The white top of a lamp-charging tray needs a dark, wipeable cover that lamps can stand on and be dragged across. Take the tray's centre as the datum.

The tray is 595 x 440 mm at its foot, with a scallop of 33 mm radius centred on each corner of that rectangle. Its top is flat from 4.5 mm inside the outline. Twelve round flanges, 25 mm across and 1.2 mm high, rise from it at x = ±65, ±195 and y = 0, ±130. At (-52, -52) from each sits the head of a light pipe, 5 mm across and 0.5 mm high; it must end up flush. The cover goes on by hand before the light pipes go in. Lamps weigh up to 2.2 kg. 1,500 a year.

Flush light pipes fix the thickness at 0.5 mm. Self-adhesive black polycarbonate film of that gauge, with a hard-coated face, resists wiping and sliding lamps, and needs no fixings. Bare polycarbonate would soon be scratched by the lamps.

The outline keeps 5 mm inside the tray's, 585 x 430 mm with 38 mm scallops. That puts the whole edge on the flat top; over the rounded rim it would lift. The corners are rounded by 2 mm, since a sharp corner is where a film starts to peel.

The twelve holes for the flanges are 26.2 mm and the twelve for the light pipes 6.2 mm. Each has 0.6 mm of room all round, enough to lay a sheet this long by hand with every hole clear.

All the cuts are plain outlines in one plane, so a steel-rule die makes the piece in a single stroke. Such a die is cheap, which suits 1,500 a year.

CAD program (FreeCAD, mm):

```python
"""Top film."""

import FreeCAD as App
import Part
from FreeCAD import Vector

TRAY_L = 595
TRAY_W = 440
SCALLOP_R = 33
FILM_T, FILM_INSET, FILM_PLAY = 0.5, 5, 0.6
DOCK_PITCH = 130
DOCK_XS, DOCK_YS = [k * DOCK_PITCH for k in (-1.5, -0.5, 0.5, 1.5)], [k * DOCK_PITCH for k in (-1, 0, 1)]
DOCKS = [(x, y) for y in DOCK_YS for x in DOCK_XS]
RING_FOOT = 25
LED_OFFSET, DOT_D = -52, 5
LEDS = [(x + LED_OFFSET, y + LED_OFFSET) for x, y in DOCKS]


def discs(points, radius):
    return [Part.makeCylinder(radius, FILM_T, Vector(x, y, 0)) for x, y in points]


length = TRAY_L - 2 * FILM_INSET
width = TRAY_W - 2 * FILM_INSET
corners = [(x, y) for x in (-TRAY_L / 2, TRAY_L / 2) for y in (-TRAY_W / 2, TRAY_W / 2)]

film = Part.makeBox(length, width, FILM_T, Vector(-length / 2, -width / 2, 0))
film = film.cut(discs(corners, SCALLOP_R + FILM_INSET))
film = film.makeFillet(2, [e for e in film.Edges if e.BoundBox.ZLength > FILM_T / 2])
film = film.cut(discs(DOCKS, RING_FOOT / 2 + FILM_PLAY) + discs(LEDS, DOT_D / 2 + FILM_PLAY))

result = film
Part.show(result)
```
